Needed: a clamp strip that presses a squeegee's front rubber blade evenly against its steel rib. 400 a year.

The blade is 3 thick, and its free face has a radius of 652; your part lies against that face, on the inside of the curve. The rib behind spans 42.5° to each side of the middle, from 22 to 50 above the blade's lower edge. Seven M5 button-head screws, heads 9.5 across, go through strip and blade into the rib at height 37: at 0°, ±13.5°, ±27° and ±40°. They are 10 long, and the rib needs at least 5 of that.

A flat beam closes the top at height 50. Below 22 the blade must bend freely. Water, detergent and grit hit this face first, and the cleaner takes the strip off by hand at each blade change.

Screw length limits the thickness under the heads: 10 mm less 3 mm of rubber and 5 mm of thread leaves 2 mm. I leave 1.5 mm there and sink the heads in bores 10.5 mm wide and 10.5 mm deep, because the strip itself must be 12 mm thick. Grit gathers in these bores, so the cleaner rinses them before the key goes in. The strip is stainless 304 and weighs about 1.9 kg. It is laser-cut, rolled over-long because the rolls leave its ends straight, then trimmed, drilled and passivated. It needs no paint, which the screw heads would scrape off.

The thickness carries the pressure from screw to screw. They are about 150 mm apart. Rubber 3 mm thick, gripped over a height of 22 mm, can hardly spread, so it acts at about 50 N/mm² instead of its free 4 N/mm², and on it a strip 1.5 mm thick throughout would press only some 25 mm to each side of a screw: about 100 mm in the middle of each gap would not be pressed at all. At 12 mm, rolled to an inner radius of 640 mm, it lies against the blade and presses along its whole length, midway a little under half as hard as at the screws.

The lower edge is at 22 mm, level with the rib's, so the blade is gripped on both faces down to the same line and bends from there. The strip is 22 mm high. Its top, at 44 mm, is 7 mm above the screws' centres, which leaves 1.75 mm of steel above the bores for the heads. The 6 mm left under the beam are too low for a finger, and the blade lies close behind. With the screws out, the cleaner bends the free rubber back and pulls on the strip's lower edge.

It spans the rib's full 85°, about 958 mm along the middle of its thickness, with seven 5.5 mm holes. Square corners would cut the cleaner's fingers, so all four have a radius of 3 mm, and all edges are deburred, which also spares the rubber.

CAD program (build123d, mm):

```python
"""Front strap."""

import math
from build123d import *

UP = (0, 0, 1)
LEFT = (1, 0, 0)
BACK = (0, 1, 0)
CLEAR = {3: 3.4, 4: 4.5, 5: 5.5, 6: 6.6, 8: 9, 10: 11}  # clearance holes


def sin(degrees):
    return math.sin(math.radians(degrees))


def cos(degrees):
    return math.cos(math.radians(degrees))


def at(origin, axis=UP, x_dir=None):
    """A place whose z runs along the axis."""
    x_dir = x_dir or (BACK if abs(Vector(axis).normalized().X) > 0.999 else Vector(LEFT) - Vector(axis).normalized() * Vector(axis).normalized().X)
    return Plane(origin, x_dir, axis).location


def radial(radius, angle, z, lean=0):
    """A place on a round wall, at an angle from -y (the strip's middle), with its z pointing out."""
    return Rot(0, 0, angle) * at((0, -radius, z), (0, -cos(lean), sin(lean)))


RIB_R = (655, 620)
BOW_ANGLE = (42.5, 46.9)
BLADE_T = 3
STRAP_T = 12  # stiff enough to press the blade between the screws
HEAD_BORE_D, HEAD_SEAT_T = 10.5, 1.5  # sunk heads, and the steel left under them for screws 10 long
CORNER_R = 3  # spares the cleaner's fingers; deburr all edges
BLADE_SCREWS = (-40, -27, -13.5, 0, 13.5, 27, 40)
BLADE_SCREW_Z = 37


def prism(face, plane, start, end):
    return Solid.extrude(plane.offset(start) * face, plane.z_dir * (end - start))


def rod(place, diameter, start, end):
    return Solid.make_cylinder(diameter / 2, end - start, Plane(place).offset(start))


def sector(inner, outer, half_angle):
    """A piece of a ring, even about -y."""
    arcs = [Edge.make_three_point_arc(*((r * sin(a), -r * cos(a)) for a in (-half_angle, 0, half_angle))) for r in (outer, inner)]
    return Face(Wire([arcs[0], Edge.make_line(arcs[0] @ 1, arcs[1] @ 1), arcs[1], Edge.make_line(arcs[1] @ 0, arcs[0] @ 0)]))


def bores(diameter, places, start, end):
    add([rod(place, diameter, start, end) for place in places], mode=Mode.SUBTRACT)


inner = RIB_R[0] - BLADE_T - STRAP_T
thickness = STRAP_T
low = 22
high = 44
half_angle = BOW_ANGLE[0]
angles = BLADE_SCREWS
z = BLADE_SCREW_Z
diameter = CLEAR[5]

with BuildPart() as strip:
    add(prism(sector(inner, inner + thickness, half_angle), Plane.XY, low, high))
    fillet(strip.edges().filter_by(GeomType.LINE).filter_by(Axis.Z, reverse=True), CORNER_R)
    if angles:
        bores(diameter, [radial(inner, a, z) for a in angles], -1, thickness + 1)
        bores(HEAD_BORE_D, [radial(inner, a, z) for a in angles], -1, thickness - HEAD_SEAT_T)

result = strip.part
```
